For a drone's outrunner motor, please design the rotating shell that ties the magnet ring to the shaft. Measure heights from the motor's mounting face.

The steel magnet ring is 26.64 mm outside and sits from 4.3 to 12.3 mm; it is pressed in from below and needs a positive stop. The shaft's seat is 5.03 mm across. A 7 mm collar on it ends at 14.2 mm, and the shell rests on that. The propeller's hub, 11.2 mm across at its foot, sits on top at 17.6 mm. The stationary coils reach up to 13.7 mm within a 20 mm circle, and the motor's foot comes up to 3.5 mm.

It turns at 32,000 rpm, passes 0.19 N m at peak, and the coils need air through the top. Low mass helps throttle response. We use 12,000 a year.

The ring carries the magnetism, so the shell can be light: 7075-T6 aluminium. It is turned, with the ring's seat and the shaft's bore cut in one chucking. At 32,000 rpm any offset between them is imbalance.

The bore for the ring is 26.6 mm, 0.04 mm under the ring's own size, and ends in a ledge at 12.3 mm that stops it. The wall is 1.2 mm at the widest point, 29 mm across, and thins to about 0.7 mm just above the chamfered lower rim. The rim ends at 4.1 mm, clear of the motor's foot by 0.6 mm.

The ceiling is at 14.2 mm, on the shaft's collar and 0.5 mm above the coils. Nine windows are milled through the crown for air, between radii of 6.1 and 12.2 mm. They leave spokes 1.3 mm wide. At peak torque each spoke carries only 0.19 / 0.0061 / 9 = 3.5 N at its root. The propeller seat is a flat 11 mm across.

The model, in CadQuery:

```python
"""Motor bell."""

from math import asin, cos, pi, sin
import cadquery as cq

STATOR_H = 7
STATOR_Z = 5.3
BELL_BORE = 26.6
RING_H = 8
RING_Z = STATOR_Z + STATOR_H - RING_H
BELL_D, BELL_Z, BELL_RIM_D, BELL_WAIST_Z = 29, 4.1, 28, 10.5
SKIRT_R, SHOULDER_R, CROWN_D, CROWN_Z = 42, 6.3, 25.2, 15
CEILING_Z, CEILING_D, LEDGE_D = 14.2, 22, 23.6  # the ring stops on the ledge
SEAT_Z, SEAT_D, SEAT_STEP = 17.6, 11, 0.4
SPOKES, SPOKE_W, WINDOW_IN, WINDOW_OUT, WINDOW_CORNER = 9, 1.3, 6.1, 12.2, 0.9
SHAFT_D = 5
LEAD_IN = 0.3


def bell_window(z):
    half_in = pi / SPOKES - asin(SPOKE_W / 2 / WINDOW_IN)
    half_out = pi / SPOKES - asin(SPOKE_W / 2 / WINDOW_OUT)
    x_in, y_in = WINDOW_IN * cos(half_in), WINDOW_IN * sin(half_in)
    x_out, y_out = WINDOW_OUT * cos(half_out), WINDOW_OUT * sin(half_out)
    return (
        cq.Workplane("XY", origin=(0, 0, z))
        .moveTo(x_in, -y_in)
        .lineTo(x_out, -y_out)
        .threePointArc((WINDOW_OUT, 0), (x_out, y_out))
        .lineTo(x_in, y_in)
        .threePointArc((WINDOW_IN, 0), (x_in, -y_in))
        .close()
        .extrude(SEAT_Z)
        .edges("|Z")
        .fillet(WINDOW_CORNER)
    )


bore, ledge_z = BELL_BORE / 2, RING_Z + RING_H
bell = (
    cq.Workplane("XZ")
    .moveTo(BELL_RIM_D / 2, BELL_Z)
    .radiusArc((BELL_D / 2, BELL_WAIST_Z), -SKIRT_R)
    .radiusArc((CROWN_D / 2, CROWN_Z), -SHOULDER_R)
    .lineTo(SEAT_D / 2 + SEAT_STEP, SEAT_Z - SEAT_STEP)
    .lineTo(SEAT_D / 2, SEAT_Z)
    .lineTo(SHAFT_D / 2, SEAT_Z)
    .lineTo(SHAFT_D / 2, CEILING_Z + LEAD_IN)
    .lineTo(SHAFT_D / 2 + LEAD_IN, CEILING_Z)
    .lineTo(CEILING_D / 2, CEILING_Z)
    .lineTo(LEDGE_D / 2, ledge_z)
    .lineTo(bore, ledge_z)
    .lineTo(bore, BELL_Z + LEAD_IN)
    .lineTo(bore + LEAD_IN, BELL_Z)
    .close()
    .revolve(360, (0, 0, 0), (0, 1, 0))
)

window = bell_window(ledge_z)
for i in range(SPOKES):
    bell = bell.cut(window.rotate((0, 0, 0), (0, 0, 1), i * 360 / SPOKES))

result = bell
```
